A servo motor's encoder and the plugs beside it need a lid that keeps out water spray and comes off for service. It seats on a flat face inside a 126 mm bore, up to 2.5 mm deep, with four M4 threads on a 116 mm circle at 60, 120, 240 and 300°. Above that face stand the encoder, 58 mm across and 15 high, and a ring of leads reaching 95 mm across and 11.2 high; 3,000 lids are needed a year, for use at up to 110 °C.

The contents are tall in the middle and low around it, so the lid is a stepped cap: 103 mm across and 14.5 high, then 78 mm across up to 21. Inside, that leaves 3 mm over the encoder and just clears the leads.

A thin, even 3 mm wall with draft is what pressure die casting does well, and A380 fills it readily. Only the joint face, the rim, the groove and the holes are machined.

The rim is cut to 125.9 to centre in the bore. A groove 1.55 mm deep in the joint face takes a 2 mm O-ring. Its inner wall, 101.5 mm across, stretches a 100 mm ring slightly so that it stays in place when the lid is turned over. The screws lie outside the groove, so their 4.5 mm holes need no seals.

CAD program (CadQuery, mm):

```python
"""Encoder cover."""

import cadquery as cq
from math import cos, radians, sin

frame = 150
cover_stock = 0.6
groove_w = 2.7
groove_depth = 1.55
pilot_play = 0.1
cover_d, cover_flange, cover_circle = 126, 4, 116
cover_step_d, cover_step_h, cover_cap_d, cover_h, cover_wall = 103, 14.5, 78, 21, 3
cover_groove_d = 101.5  # stretches its O-ring


def polar(r, angle):
    return r * cos(radians(angle)), r * sin(radians(angle))


cover_screws = [polar(cover_circle / 2, a) for a in (60, 120, 240, 300)]


def outline(points):
    """A closed outline through (x, y) or (x, y, corner radius)."""
    corners = [p[:2] for p in points]
    sketch = cq.Sketch().polygon(corners + corners[:1])
    for x, y, radius in [p for p in points if len(p) > 2]:
        sketch = sketch.reset().vertices(cq.selectors.NearestToPointSelector((x, y, 0))).fillet(radius)
    return sketch.reset()


def cover_casting():
    """A stepped cap."""
    step, cap, w = cover_step_d / 2, cover_cap_d / 2, cover_wall
    profile = outline([
        (step - w, -cover_stock), (cover_d / 2 + cover_stock, -cover_stock), (cover_d / 2 + cover_stock - 0.2, cover_flange),
        (step + 0.3, cover_flange, 1), (step, cover_step_h, 4), (cap + 0.3, cover_step_h, 1.5), (cap, cover_h, 4), (0, cover_h),
        (0, cover_h - w), (cap - w, cover_h - w, 1.5), (cap - w + 0.4, cover_step_h - w, 3), (step - w - 0.6, cover_step_h - w, 1.5),
    ])
    return cq.Workplane("XZ").placeSketch(profile).revolve(360, (0, 0, 0), (0, 1, 0))


r = (cover_d - pilot_play) / 2
turning = (
    cq.Workplane("XZ")
    .polyline([(0, -1), (frame, -1), (frame, 6), (r, 6), (r, 0.4), (r - 0.4, 0), (0, 0)])
    .close()
    .revolve(360, (0, 0, 0), (0, 1, 0))
)
groove = (
    cq.Workplane("XY")
    .circle(cover_groove_d / 2 + groove_w)
    .circle(cover_groove_d / 2)
    .extrude(groove_depth)
)
screw_holes = (
    cq.Workplane("XY", origin=(0, 0, cover_flange))
    .pushPoints(cover_screws)
    .circle(2.25)
    .extrude(-(cover_flange + 1))
)

result = cover_casting().cut(turning).cut(groove).cut(screw_holes)
```
